Please design the toothed piece that moves one finger of a gripper. Two identical ones run on opposite sides of a pinion; we use 400 a year.

Origin on the pinion's axis, finger fully open, in mm. The pinion has 18 teeth of module 0.6, 20 degrees, and its teeth lie between 1 and 6 below the carriage's mounting face. They are cut 0.08 thinner than nominal, and the neck above them is 9 across. The finger's carriage is centred at x = 21.3, y = 20.5. It is 39.9 long in x and 20 wide, with four M3 threads at ±8 in x and ±7.5 in y from its centre. Its side at y = 10.5 is ground and is the reference for alignment. The finger sits below your part and is held through it.

Closing moves everything 50 towards -x. The pinion pushes with 120 N in use, and with 370 N if the servo stalls. Some running play is needed; there is no regular greasing.

The teeth settle the material. At stall one tooth may take 370 N at its tip, over 5 mm of width. With a root 1.41 thick and 1.35 high that is 6 x 370 x 1.35 / (5 x 1.41²) = 300 MPa, too much for 6061 aluminium. I use steel C45: the blank is milled and drilled, the teeth cut, and the piece blackened.

The pitch line lies at y = 5.4. Teeth run from x = -5.7 to 56.5, so after 50 mm of travel at least 5.6 mm still lies beyond the pinion's axis at either end. Backlash of 0.08 is cut into the tooth gaps; with the pinion's thinner teeth the running play is 0.16.

The body is 6 thick, level with the pinion's lower end. Its top 1 mm runs beside the pinion's neck, which the tooth tips at y = 4.8 clear by 0.3. A fence 1.2 high lies against the carriage's ground side and sets the teeth parallel to the travel, which the 3.4 screw holes alone would not. At the end towards -x the body narrows to a toothed tail 7.2 wide.

The part in FreeCAD (millimetres):

```python
"""Jaw rack, with the finger fully open. The pinion's axis is x = y = 0; the carriage's mounting face lies at z = -212, and the finger below."""

import math
import FreeCAD as App
import Part
from FreeCAD import Vector


def both(size, middle=0):
    return middle - size, middle + size


CLEARANCE = 3.4

RAIL_PLATE_Z = (-202, -196)
RAIL_Y = 20.5
RAIL_H = 10
CARRIAGE_X = 21.3
FENCE = 1.2
RACK_TOP = RAIL_PLATE_Z[0] - RAIL_H
RACK_T, RACK_TEETH, MODULE, PINION_TEETH, BACKLASH = 6, (-3, 30), 0.6, 18, 0.08  # 1.3 N m of the servo press each finger with 120 N
RACK_X = tuple(n * math.pi * MODULE for n in RACK_TEETH)
FINGER_SCREWS = [(x, y) for x in both(8, CARRIAGE_X) for y in both(7.5, RAIL_Y)]  # long carriage of a size 9 rail

line, pitch, slope = MODULE * PINION_TEETH / 2, math.pi * MODULE, math.tan(math.radians(20))
half = pitch / 4 + BACKLASH / 2
bottom = RACK_TOP - RACK_T
tip, root = line - MODULE, line + 1.25 * MODULE
wide, narrow = half + MODULE * slope, half - 1.25 * MODULE * slope
step_x, step_y, radius = CARRIAGE_X - 13, 12, 5

points = [(step_x - radius, step_y), (RACK_X[0], step_y), (RACK_X[0], tip)]
for k in range(*RACK_TEETH):
    x = (k + 0.5) * pitch
    points += [(x - wide, tip), (x - narrow, root), (x + narrow, root), (x + wide, tip)]
points += [(RACK_X[1], tip), (RACK_X[1], RAIL_Y + 10.5), (step_x, RAIL_Y + 10.5), (step_x, step_y + radius)]
points = [Vector(x, y, bottom) for x, y in points]

middle = Vector(step_x - radius + radius * math.sqrt(0.5), step_y + radius - radius * math.sqrt(0.5), bottom)
corner = Part.Arc(points[-1], middle, points[0]).toShape()
profile = Part.Wire(Part.makePolygon(points).Edges + [corner])
rack = Part.Face(profile).extrude(Vector(0, 0, RACK_T))

fence = Part.makeBox(RACK_X[1] - RACK_X[0], 3, FENCE, Vector(RACK_X[0], RAIL_Y - 13, RACK_TOP))  # lies against the carriage's datum side
rack = rack.fuse(fence).removeSplitter()

holes = [Part.makeCylinder(CLEARANCE / 2, RACK_T + 1.3, Vector(x, y, bottom - 1)) for x, y in FINGER_SCREWS]
rack = rack.cut(holes)

result = rack
Part.show(result)
```
